A welding torch is carried 137 mm beside a robot's tool axis by a bracket 25 mm wide, and this piece joins the bracket to the robot. The tool face follows ISO 9409-1-40-4-M6: a Ø25 recess, four M6 threads on Ø40 and a Ø6 dowel 20 mm from the axis. The bracket stands radially, on the side opposite the dowel. Its foot ends 21 mm from the axis and is held by two M5 screws, 12 mm apart across its width and 9 mm in front of the tool face. The drive can turn the tool with 23 N m at peak, and after any refit the torch must point where it did. 1,500 a year.

The torch must point where it did, so at each joint a shape sets its direction and the screws clamp. Towards the robot a 4 mm spigot fits the Ø25 recess and a reamed hole takes the dowel. Towards the bracket a slot 25.08 mm wide keys its foot; along the slot only the screws place it, with 0.5 mm of play in their holes. The slot alone doesn't keep the torch's aim: its 0.08 mm of play over the foot's 16 mm lets the bracket turn by 0.08/16 = 0.005, or 0.3°, either way, and from one fitting to the next the wire's tip, 374 mm in front of the screws, can move by 2 × 0.005 × 374 = 3.7 mm. So at every fitting the foot is pressed flat against the same wall of the slot, and back towards the robot as far as the screws let it, and held there while they are tightened.

At peak the torch pulls sideways with 23/0.137 = 168 N. Over the 116 mm to the slot's floor that makes 19.5 N m. Two M5 screws at about 8 kN each, 12.5 mm on average from the foot's edge, hold 200 N m before the foot tips. Their threads are 10 mm deep and the screws enter 8 mm, 1.6 diameters, which is enough in aluminium.

The disc is Ø56 × 18 mm, and the M5 holes lie at half its thickness. I turn it from 6061-T6 bar, since weight here counts against the payload, then mill slot and holes and anodise it.

The part in build123d (millimetres):

```python
"""Torch adapter. Mates with ISO 9409-1-40-4-M6."""

import math
from collections import namedtuple
from build123d import *

Holes = namedtuple("Holes", "face level places d depth kind pitch", defaults=["clear", None])
Facing = namedtuple("Facing", "face level outline")
WAY = {"+X": (1, 0, 0), "-X": (-1, 0, 0), "+Y": (0, 1, 0), "-Y": (0, -1, 0), "+Z": (0, 0, 1), "-Z": (0, 0, -1)}


def spot(axis, level, place=(0, 0)):
    u, v = place[:2]
    return {"X": (level, u, v), "Y": (u, level, v), "Z": (u, v, level)}[axis[-1]]


def stand(face, level, place=(0, 0), spin=0):
    """A place on a face, with z pointing out of it."""
    plane = Plane(spot(face, level, place), x_dir=(0, 1, 0) if face[1] == "X" else (1, 0, 0), z_dir=WAY[face])
    return plane.location * Rot(0, 0, spin)


def polar(radius, angle, centre=(0, 0)):
    return centre[0] + radius * math.cos(math.radians(angle)), centre[1] + radius * math.sin(math.radians(angle))


def ring(d, count, start=0, centre=(0, 0)):
    """Places on a bolt circle."""
    return [polar(d / 2, start + k * 360 / count, centre) for k in range(count)]


def grid(us, vs):
    return [(u, v) for u in us for v in vs]


def sign(face):
    return 1 if face[0] == "+" else -1


def oblong(u0, u1, v0, v1, radius=0):
    return [(u0, v0, radius), (u1, v0, radius), (u1, v1, radius), (u0, v1, radius)]


PITCH = {3: 0.5, 4: 0.7, 5: 0.8, 6: 1, 8: 1.25, 10: 1.5, 12: 1.75, 16: 2}
TAP_DRILL = {3: 2.5, 4: 3.3, 5: 4.2, 6: 5, 8: 6.8, 10: 8.5, 12: 10.2}
CLEAR = {3: 3.4, 4: 4.5, 5: 5.5, 6: 6.6, 8: 9, 10: 11, 12: 13.5}
SINK = {CLEAR[3]: 6.8, CLEAR[4]: 10}  # the countersink by its hole
STOCK = 3
FIT = 0.04
PIN_GRIP = 0.03
TOOL_RECESS = 25
TOOL_TAPS = Holes("+Z", 0, ring(40, 4, 45), 6, 9, "tap")
TOOL_DOWEL = Holes("+Z", 0, [(0, 20)], 6 - PIN_GRIP, 6, "ream")
ADAPTER_D, ADAPTER_THICK, ADAPTER_FLAT = 56, 18, 21
ADAPTER = [(12, -4), ((TOOL_RECESS - FIT) / 2, -3.5), ((TOOL_RECESS - FIT) / 2, 0), (ADAPTER_D / 2, 0), (ADAPTER_D / 2, ADAPTER_THICK - 1), (ADAPTER_D / 2 - 1, ADAPTER_THICK)]
ADAPTER_HOLES = Holes("-Z", 0, TOOL_TAPS.places, CLEAR[6], ADAPTER_THICK)
ADAPTER_DOWEL = Holes("-Z", 0, TOOL_DOWEL.places, 6.03, 7, "ream")
BRACKET_HALF = 12.5
ADAPTER_SLOT = Facing("-Y", -ADAPTER_FLAT, oblong(-BRACKET_HALF - FIT, BRACKET_HALF + FIT, -7, ADAPTER_THICK + 7, 5.5))  # keys the bracket
ADAPTER_TAPS = Holes("-Y", -ADAPTER_FLAT, grid((-6, 6), (9,)), 5, 10, "tap")


def across(axis, level):
    """The sketch plane across an axis."""
    return {"X": Plane.YZ.offset(level), "Y": Plane.XZ.offset(-level), "Z": Plane.XY.offset(level)}[axis[-1]]


def sketch(outline, plane=Plane.XY):
    """A polygon whose corners are rounded where they name a radius."""
    area = sum(a[0] * b[1] - b[0] * a[1] for a, b in zip(outline, [*outline[1:], outline[0]]))
    with BuildSketch(plane) as drawn:
        Polygon(*[corner[:2] for corner in (outline if area > 0 else outline[::-1])], align=None)
        for u, v, *radius in outline:
            if any(radius):
                fillet(drawn.vertices().sort_by_distance((u, v, 0))[0], radius[0])
    return drawn.sketch


def prism(axis, outline, start, end, taper=0, mode=Mode.ADD):
    way = WAY[("+" if end > start else "-") + axis[-1]]
    face = sketch(outline, across(axis, start)).face()
    return extrude(face if face.normal_at().dot(Vector(way)) > 0 else -face, abs(end - start), taper=taper, mode=mode)


def turned(profile, axis="Z", centre=(0, 0), mode=Mode.ADD):
    place = stand("+" + axis[-1], 0, centre)
    return revolve(sketch(profile, Plane(place * Plane.XZ.location)), Axis(place.position, WAY["+" + axis[-1]]), mode=mode)


def faced(*pads):
    """Takes the stock off."""
    for face, level, outline in pads:
        prism(face, outline, level, level + sign(face) * 3 * STOCK, mode=Mode.SUBTRACT)


def drill_depth(holes):
    """How deep the drill's full diameter goes."""
    return holes.depth + {"tap": 2.5 * PITCH.get(holes.d, 0), "ream": 1}.get(holes.kind, 0)


def drill_d(holes):
    if "tap" in holes.kind:
        return holes.d - holes.pitch if holes.pitch else TAP_DRILL[holes.d]
    return holes.d - (0.2 if holes.d < 13 else 0.5) * ("ream" in holes.kind)


def drilled(*patterns):
    for holes in patterns:
        profile = [(0, 0), (holes.d / 2, 0), (holes.d / 2, -holes.depth), (0, -holes.depth)]
        if holes.kind in ("tap", "ream"):
            r, deep = drill_d(holes) / 2, drill_depth(holes)
            profile[3:] = [(r, -holes.depth), (r, -deep), (0, -deep - 0.6 * r)]
        elif holes.kind == "ream to point":
            profile[3] = (0, -holes.depth - 0.3 * drill_d(holes))
        elif holes.kind == "sunk":
            profile[1:2] = [(SINK[holes.d] / 2, 0), (holes.d / 2, (holes.d - SINK[holes.d]) / 2)]
        hole = turned(profile, mode=Mode.PRIVATE)
        with Locations(*[stand(holes.face, holes.level, place) for place in holes.places]):
            add(hole, mode=Mode.SUBTRACT)


with BuildPart() as adapter:
    turned([(0, ADAPTER[0][1]), *ADAPTER, (0, ADAPTER_THICK)])
    faced(ADAPTER_SLOT)
    drilled(ADAPTER_HOLES, ADAPTER_DOWEL, ADAPTER_TAPS)

result = adapter.part
```
